A thumb-operated latch holds the lid of a test socket shut. Datum: latch pin axis, lid shut, y outward, z up; mm.
- Pin 1.5, fixed in the lid; the latch turns on it.
- Lid: cheeks 16.2 apart above z −2.25. Between them a wall at y −1.0, with slots 3 wide beside the cheeks, back to y −2.5. Below the cheeks a step at y 0.09 sets the rest position, leaning in 3°.
- Two springs, 2.0 outside in 0.2 wire, at x ±2.5, z 3.3, push the top outward.
- Base: a ledge at each front corner, x ±8.4 to ±11.5, underside at z −8.3 at the lip and rising 5° inward, lip at y −0.2 and rounded 0.2, wall behind at y −1.4. A ramp above each ledge. Beside each ledge a post, x ±5.6 to ±8.4, stands up to z −4.3; its front slopes from y 0.1 there to y 0.7 at z −5.6.
- The lid pulls up with 5 N. The latch must snap in by itself, hold, and release by thumb with 20 N at most.
- Overall width 23 at most.
- 155 °C, no grease; 20,000 a year.

Two hooks on one rigid plate release together, so the latch is a single moulding. Glass-filled PPS keeps the long hooks stiff in the oven.

Each hook is 2.7 mm wide with a 1.1 mm nose. At rest it overlaps the ledge by 1.0 mm. Swung 11 degrees, until the thumb tail meets the lid's wall, it clears the lip by nearly 0.6 mm. Sloped noses ride down the ramps on closing.

The catch faces are square to the plate, so they draw straight from the mould. The 3 degree rest angle gives them their lean. The ledges bear near the hooks' roots, close under the pin, so the pull hardly turns the latch.

The thumb tail rises 5.3 mm above the pin. Friction at the hooks is about 5 × 0.35 × 8.35 = 15 N mm, so the top edge is the place to press. Pressing lower takes more force, which must be tested.

Two lugs carry 1.7 mm pivot holes and run out as gussets. Small spigots centre the springs.

CAD program (build123d, mm):

```python
"""Latch. The catch faces are square to the plate, so they draw from the mould; at rest they lean in by LATCH_REST."""

from math import radians, sin
from build123d import *

WIDTH = 23
PLAY, NIP = 0.2, 0.05  # running and close clearance
PIN_FREE = 1.7
BASE_H = 10.5
LEDGE_Z = 6.5
LAND = 0.3
LIP_R = 0.2
LID_GAP = 0.3
LID_H = 9.5
LID_Z = BASE_H + LID_GAP
CHEEK_X = 8.1
LUG_SLOT_W = 3
LATCH_Y, LATCH_Z = 9.7, 4
LATCH_FACE, LATCH_BACK, LATCH_TOP, LATCH_FILLET = 1.5, 0.3, 5.3, 0.3
SHOULDER_Z, SKIRT_Z, SKIRT_BEVEL, SKIRT_LAND = -2.7, -5.5, 1.4, 0.5
HOOK_W, HOOK_NOSE, HOOK_H = 2.7, 1.1, 1.4
LUG_R, LUG_APEX = 2, 2.5
GATE_RECESS, GATE_DEPTH, GATE_Z = 1.4, 0.3, 1.7
LATCH_REST, LATCH_SWING = 3, 11
CATCH_Z = LEDGE_Z - LID_Z - LATCH_Z - NIP
END_WALL_Y, RIB_H = 8.7, 0.8
RIB_Y = END_WALL_Y - LATCH_Y + LATCH_TOP * sin(radians(LATCH_SWING - LATCH_REST))
SPIGOT_H = 0.7
LATCH_SPRING_PITCH = 5
LATCH_SPRING_Z = 3.3
LATCH_SPRING = dict(wire=0.2, outer=2, active_coils=5, free_length=4.6, fitted_length=3)


def spigot_r(spring):
    return (spring["outer"] - PLAY) / 2 - spring["wire"]


tail_w, tip_z, nose_y = 2 * (CHEEK_X - PLAY), CATCH_Z - HOOK_H, LATCH_BACK - HOOK_NOSE
lug_w = LUG_SLOT_W - 2 * PLAY
with BuildPart() as latch:
    with BuildSketch(Plane.YZ) as side:
        Polygon((LATCH_FACE, tip_z), (LATCH_FACE, LATCH_TOP), (RIB_Y, LATCH_TOP), (RIB_Y, LATCH_TOP - RIB_H),
                (LATCH_BACK, LATCH_TOP - RIB_H), (LATCH_BACK, CATCH_Z), (nose_y, CATCH_Z),
                (nose_y, CATCH_Z - LAND), (0, tip_z), align=None)
        fillet(side.vertices().sort_by_distance((LATCH_BACK, CATCH_Z))[0], LIP_R)
        fillet(side.vertices().group_by(Axis.X)[-1], LATCH_FILLET)
    extrude(amount=WIDTH / 2, both=True)
    # Shoulders beside the thumb tail, and the bevelled skirt between the hooks
    with BuildSketch(Plane.XY.offset(SHOULDER_Z)), GridLocations(WIDTH, 0, 2, 1):
        Rectangle(WIDTH - tail_w, WIDTH)
    extrude(amount=LID_H, mode=Mode.SUBTRACT)
    with BuildSketch(Plane.YZ):
        Polygon((nose_y, tip_z), (LATCH_FACE, tip_z), (LATCH_FACE, SKIRT_Z), (LATCH_FACE - SKIRT_LAND, SKIRT_Z),
                (LATCH_BACK, SKIRT_Z + SKIRT_BEVEL), (nose_y, SKIRT_Z + SKIRT_BEVEL), align=None)
    extrude(amount=WIDTH / 2 - HOOK_W, both=True, mode=Mode.SUBTRACT)
    # Pivot lugs, which run out as gussets on tail and skirt
    with BuildSketch(Plane.YZ.offset(tail_w / 2 - lug_w), Plane.YZ.offset(-tail_w / 2)) as lug:
        Polygon((LATCH_BACK, -LATCH_Z), (LATCH_BACK, LATCH_TOP), (-LUG_APEX, 0), align=None)
        fillet(lug.vertices().sort_by(Axis.X)[0], LUG_R)
    extrude(amount=lug_w)
    with BuildSketch(Plane.YZ):
        Circle(PIN_FREE / 2)
    extrude(amount=WIDTH, both=True, mode=Mode.SUBTRACT)
    with BuildSketch(Plane.XZ.offset(-LATCH_BACK)), Locations((0, LATCH_SPRING_Z)):
        with GridLocations(LATCH_SPRING_PITCH, 0, 2, 1):
            Circle(spigot_r(LATCH_SPRING))
    extrude(amount=SPIGOT_H, taper=LATCH_SWING)
    with BuildSketch(Plane.XZ.offset(-LATCH_FACE)), Locations((0, GATE_Z)):
        Rectangle(GATE_RECESS, GATE_RECESS)
    extrude(amount=GATE_DEPTH, mode=Mode.SUBTRACT)

result = latch.part
```
